- Lower body half and landing feet of a 20 g indoor toy quadcopter; 300,000 a year.
- Datum: centre of the craft on the floor, z up, nose toward -y. Right is +x, as seen from the front.
- Four upright motors at (±20, ±20): cans 6.0 mm across, z 3.2 to 15.2. Two 0.5 mm leads leave each underside for the board. Peak torque 0.6 mN m.
- Cell 20 x 22 x 6 mm, centred at y 1.2, underside at z 3.25.
- Board 24.6 mm square and 0.8 mm thick, underside at z 11.1. 1.6 mm holes at radius 20.5 on the diagonals, in ears 3.6 mm wide. 1.6 mm edge notches, 1.2 mm deep: right at y 0, left at y -5.8.
- Four 1.4 mm screws go up from below through the shell and the board's holes into the upper shell.
- Upper shell from z 12.8: 27.2 mm square, with diagonal arms 9.5 mm wide.
- A guard ring of 8.2 mm bore slides up round each motor. Toward the body it has a slot 4.1 mm wide, which reaches 5.6 mm from the motor's axis.
- USB mouth 7.9 x 2.85 mm on the left, from z 11.65 up; switch knob 3.1 mm wide, travel 1.5, at the rear, from z 12.05 up. Lights at the nose (x 0) and tail (x 5.6).
- 1 m drop onto a hard floor.

The shell must hold four motors firmly and weigh little. I mould it in ABS, which keeps a press bore true, with 0.95 mm walls.

Each motor gets a pod that is also a foot. The bore is 5.92 mm over 2.8 mm of length, so the can is gripped low down and only guided near the top. Four legs meet under the can, with windows up to z 7 for air. The windows' faces lean 3°, so the two mould halves shut on each other and no slides are needed. The inner leg is hollow and leads the wires up into the arm.

The belly is 23 mm wide and stops 2 mm above the floor, so the pods land first. Bosses carry the board at z 11.1. Posts on both sides of each screw hole locate the ear and keep the leads off the screw. Two ribs at unequal places fit the board's notches, so it goes in one way only. The ports are notches in the rim, open to the mould's pull.

CAD program (CadQuery, mm):

```python
"""Lower shell."""

import math
import cadquery as cq

MOTOR_PITCH = 40
ARM = MOTOR_PITCH / math.sqrt(2)
DRAFT, SHUT_DRAFT = 1, 3  # on walls, and where steel shuts on steel
PLAY = 0.1  # a side, between mouldings that clip together
MOTOR_D = 6
MOTOR_Z = 3.2
BODY_HALF, ARM_HALF = 13.6, 4.75
SEAM = 12.7
ARM_SHOULDER = 1  # here an arm steps in to the round of its pod, so that the guard's lip can slide up it
SCREW_AT = 20.5
SCREW_CLEAR_D = 1.6
LOWER_WALL, KNEE, ARM_FLOOR = 0.95, 9.7, 8.6
POD_R, POD_LEDGE = 4, 0.35
POD_BORE, POD_GRIP = 5.92, 2.8  # press fit on the 6 mm can, and its length without draft
LEG_W, WINDOW_TOP = 1.9, 7  # the legs widen upward by the shut-off draft
DUCT_W, DUCT_REACH, DUCT_Z, DUCT_ROUND = 3.05, 5, 0.2, 3.4  # the inner leg, hollow for the motor's leads
BELLY_HALF, BELLY_Z, BELLY_NOSE_R, BELLY_CORNER_R, BELLY_R = 11.5, 2, 3.4, 1.9, 1.4
VENT_W, VENT_PITCH, VENT_END, VENT_TOP = 1.9, 4.5, 9.6, 5
LAMP_NOTCH_W, LAMP_NOTCH_Z = 3.4, 11.5  # the nose light shines through it
TAIL_NOTCH_W = 1.6  # behind the tail light
LOWER_BOSS_D = 4
POST_L, POST_T, POST_AT, POST_TOP = 1.8, 0.95, (21.1, 2.4), 14.3  # a post each side of a screw: the motor's leads lie behind them
KEY_RIBS = [(1, 0), (-1, -5.8)]  # side and y of the ribs that key the board and the upper shell
KEY_T, KEY_FROM, KEY_TOP = 0.9, 11.55, 13.8
UPPER_WALL = 1
ROTORS = [("front right", -45, 63, -1), ("rear right", 45, 156, 1), ("rear left", 135, 60, -1), ("front left", 225, 124, 1)]
BOARD_Z = 11.1
BOARD_T = 0.8
BOARD_TOP = BOARD_Z + BOARD_T
TAIL_LIGHT = (5.6, 11.3)
USB_W = 7.4
USB_H = 2.35
USB_FLARE = 0.25
SWITCH_TRAVEL = 1.5
SLIDER_GAP = 0.15
KNOB_W = 3.1
KNOB_H = 1.85
UP = (True, True, False)


def lean(height, angle=DRAFT):
    return height * math.tan(math.radians(angle))


def mirrored(profile):
    """A whole section from its right half, given as (half width, z) from the bottom up."""
    return list(profile) + [(-w, z) for w, z in reversed(profile)]


def turned(profile):
    """A solid of revolution about z from (radius, z), bottom to top."""
    points = [(0, profile[0][1]), *profile, (0, profile[-1][1])]
    return cq.Workplane("XZ").polyline(points).close().revolve(360, (0, 0, 0), (0, 1, 0))


def bar(profile, start, end):
    """A bar along x with the given half section."""
    return cq.Workplane("YZ", origin=(start, 0, 0)).polyline(mirrored(profile)).close().extrude(end - start)


def arm_end(profile, back):
    """A round end about z, whose sides run straight back along -x."""
    front = cq.Workplane("XY").box(ARM, 2 * ARM, 2 * SEAM, centered=(False, True, False))
    return turned(profile).intersect(front).union(bar(profile, -back, 0))


def centre_block(profile):
    """The square middle of a shell, with the same edge as its arms."""
    wide = [(w + BODY_HALF - ARM_HALF, z) for w, z in profile]
    return bar(wide, -ARM, ARM).intersect(bar(wide, -ARM, ARM).rotate((0, 0, 0), (0, 0, 1), 90))


def slab(outline, half):
    """A side outline, extruded to both sides."""
    return cq.Workplane("XZ").polyline(outline).close().extrude(half, both=True)


def drafted(width, length, radius, start, end, angle=DRAFT, across=None):
    """A block with round corners that narrows from height start toward height end; across is another angle for its length."""
    inset, side_inset = (lean(abs(end - start), a) for a in (angle, across or angle))
    sides = bar([(width / 2, start), (width / 2 - inset, end)], -length, length).rotate((0, 0, 0), (0, 0, 1), 90)
    return (
        bar([(length / 2, start), (length / 2 - side_inset, end)], -width, width)
        .intersect(sides)
        .edges("not #Z")
        .fillet(radius)
    )


def arm_up_to(x):
    """All of an arm on the body's side of a face across it, which is drafted both ways from x at the seam."""
    return slab([(-ARM, 0), (x - lean(SEAM), 0), (x, SEAM), (x - lean(SEAM), 2 * SEAM), (-ARM, 2 * SEAM)], 2 * ARM_HALF)


def on_arms(part, radius=ARM):
    """A copy of the part on each arm."""
    return (
        cq.Workplane("XY")
        .polarArray(radius, ROTORS[0][1], 360, 4)
        .eachpoint(lambda place: part.val().moved(place))
    )


def lower_section(wall=0):
    knee, half = KNEE + 0.4 * wall, ARM_HALF - wall
    at_knee = half - lean(SEAM - knee)
    return [(at_knee - (knee - ARM_FLOOR - wall), ARM_FLOOR + wall), (at_knee, knee), (half, SEAM)]


def belly(wall=0):
    return (
        cq.Workplane(cq.Plane((0, 0, SEAM), (0, 1, 0), (0, 0, -1)))
        .rect(2 * (BODY_HALF - wall), 2 * (BELLY_HALF - wall))
        .extrude(SEAM - BELLY_Z - wall, taper=DRAFT)
        .edges("<Z").edges("<Y").fillet(BELLY_NOSE_R - wall)
        .edges("not #Z").edges(">Y").fillet(BELLY_CORNER_R - wall)
        .faces("<Z").edges("not <Y").fillet(BELLY_R - wall)
    )


def duct(wall=0):
    """The pod's inner leg."""
    top, reach, sides = ARM_FLOOR + LOWER_WALL, DUCT_REACH - wall, DRAFT * 0.6 if wall else SHUT_DRAFT
    side = (
        slab([(0, DUCT_Z + wall), (-reach - 0.1, DUCT_Z + wall), (-reach - 0.1, top), (0, top)], DUCT_W)
        .edges("|Y").edges("<Z").edges("<X")
        .fillet(DUCT_ROUND - wall)
    )
    return (
        drafted(reach - 1, DUCT_W - 2 * wall + 2 * lean(top, sides), 0.9 - wall * 0.6, top, 0, DRAFT * 0.6, sides)
        .translate((-(reach + 1) / 2, 0, 0))
        .intersect(side)
    )


def pod_foot(radius, bottom):
    """The pod's round lower end, up to the level of the motor."""
    angle = math.asin((MOTOR_Z - bottom) / radius)
    return (
        cq.Workplane("XZ")
        .moveTo(0, bottom)
        .lineTo(radius * math.cos(angle), bottom)
        .threePointArc((radius * math.cos(angle / 2), MOTOR_Z - radius * math.sin(angle / 2)), (radius, MOTOR_Z))
        .lineTo(0, MOTOR_Z)
        .close()
        .revolve(360, (0, 0, 0), (0, 1, 0))
    )


def pod_windows():
    """The room between the legs of a pod."""
    pitch = 2 * POD_R + LEG_W - 2 * lean(WINDOW_TOP / 2 + 1, SHUT_DRAFT)
    window = drafted(2 * POD_R, 2 * POD_R, 0.5, -1, WINDOW_TOP, SHUT_DRAFT)
    return cq.Workplane("XY").rarray(pitch, pitch, 2, 2).eachpoint(lambda place: window.val().moved(place))


def pod():
    """Four legs that meet under the motor, with a window between each two."""
    waist = POD_R - lean(SEAM - MOTOR_Z, DRAFT * 0.6)
    return (
        pod_foot(waist, 0)
        .union(turned([(waist, MOTOR_Z), (POD_R, SEAM)]))
        .cut(pod_windows())
        .union(duct())
    )


def pod_room():
    bore, grip, floor = POD_BORE / 2, MOTOR_Z + POD_GRIP, ARM_FLOOR + LOWER_WALL
    clear = MOTOR_D / 2 + PLAY / 2  # above the arm's floor the pod only guides the can
    can = turned([(bore, MOTOR_Z), (bore, grip), (bore + lean(floor - grip, DRAFT * 0.6), floor - 0.6), (clear, floor - 0.4),
                  (clear + lean(SEAM - floor, DRAFT * 0.6), SEAM - 0.4), (clear + 0.2, SEAM)])
    # lead-in at the arm's floor
    lead_in = turned([(clear - 0.1, floor - 0.4), (clear + 0.2, floor)]).intersect(arm_up_to(0))
    return pod_foot(POD_BORE / 2 - POD_LEDGE, LOWER_WALL).union(can).union(lead_in).union(duct(LOWER_WALL))


def lever_slot():
    """Room for the slider's knob, through the rear wall."""
    return cq.Workplane("XY", origin=(0, BODY_HALF, BOARD_TOP)).box(
        KNOB_W + SWITCH_TRAVEL + 0.6, 2.4, KNOB_H + SLIDER_GAP + 0.2, centered=UP)


def charge_port():
    """Room for the mouth of the USB socket, through the left wall."""
    return cq.Workplane("XY", origin=(-BODY_HALF, 0, BOARD_TOP + USB_H / 2)).box(
        2.6, USB_W + 2 * (USB_FLARE + PLAY), USB_H + 2 * (USB_FLARE + PLAY))


def light_notches():
    """Room in the rim before the nose light and behind the tail light."""
    nose = cq.Workplane("XY", origin=(0, -BODY_HALF, LAMP_NOTCH_Z)).box(
        LAMP_NOTCH_W, 2.4, SEAM - LAMP_NOTCH_Z, centered=UP)
    tail = cq.Workplane("XY", origin=(TAIL_LIGHT[0], BODY_HALF, LAMP_NOTCH_Z)).box(
        TAIL_NOTCH_W, 2.4, SEAM - LAMP_NOTCH_Z, centered=UP)
    return nose.union(tail)


def screw_boss():
    """The seat of the board, between two posts. They locate the board's ear, and hold the motor's leads off the screw."""
    along, across = POST_AT
    post = (
        drafted(POST_L, POST_T + lean(POST_TOP - ARM_FLOOR, DRAFT * 0.6), 0.35, ARM_FLOOR + 0.4, POST_TOP, DRAFT * 0.6)
        .faces(">Z").edges()
        .chamfer(0.2)
    )
    web = drafted(POST_L - 0.4, 2 * across, 0.1, ARM_FLOOR + 0.4, BOARD_Z)
    return (
        turned([(LOWER_BOSS_D / 2, ARM_FLOOR + 0.4), (LOWER_BOSS_D / 2 - lean(BOARD_Z - ARM_FLOOR), BOARD_Z)])
        .union(web.translate((along - SCREW_AT, 0, 0)))
        .union(post.translate((along - SCREW_AT, -across, 0)))
        .union(post.translate((along - SCREW_AT, across, 0)))
    )


def lower_arm(wall=0):
    arm = bar(lower_section(wall), -ARM, ARM) if wall else arm_end(lower_section(), ARM)
    return arm.intersect(arm_up_to(ARM_SHOULDER - wall))


def lower_room():
    """All that is hollow in the lower shell and open to the top."""
    return (
        centre_block(lower_section(LOWER_WALL))
        .union(belly(LOWER_WALL))
        .union(on_arms(lower_arm(LOWER_WALL)))
        .union(on_arms(pod_room()))
        .union(lever_slot())
        .union(charge_port())
        .union(light_notches())
    )


def key_rib():
    upper_inside = BODY_HALF - UPPER_WALL - PLAY
    outline = [(KEY_FROM - 0.1, ARM_FLOOR + 0.4), (BODY_HALF - 1.1, ARM_FLOOR + 0.4), (BODY_HALF - 0.5, KNEE), (BODY_HALF - 0.5, SEAM), (upper_inside, SEAM),
               (upper_inside, KEY_TOP - 0.5), (upper_inside - 0.3, KEY_TOP), (KEY_FROM + 0.3, KEY_TOP), (KEY_FROM, KEY_TOP - 0.5)]
    return slab(outline, KEY_T).intersect(
        bar([(KEY_T / 2 + lean(KEY_TOP - ARM_FLOOR), ARM_FLOOR), (KEY_T / 2, KEY_TOP)], 0, ARM))


def make_lower_shell():
    shell = (
        centre_block(lower_section())
        .union(belly())
        .union(on_arms(lower_arm()))
        .union(on_arms(pod()))
        .cut(lower_room())
    )
    for side, y in KEY_RIBS:
        shell = shell.union(key_rib().rotate((0, 0, 0), (0, 0, 1), 90 - 90 * side).translate((0, y, 0)))
    screw_hole = turned([(SCREW_CLEAR_D / 2 + 0.25, ARM_FLOOR), (SCREW_CLEAR_D / 2, ARM_FLOOR + 0.3), (SCREW_CLEAR_D / 2, BOARD_Z)])
    shell = shell.union(on_arms(screw_boss(), SCREW_AT)).cut(on_arms(screw_hole, SCREW_AT))
    # Vents under the nose
    vent = drafted(VENT_W, 2 * (BODY_HALF - VENT_END), 0.4, BELLY_Z - 0.5, VENT_TOP)
    for x in (-VENT_PITCH, 0, VENT_PITCH):
        shell = shell.cut(vent.translate((x, -BODY_HALF, 0)))
    return shell


result = make_lower_shell()
```
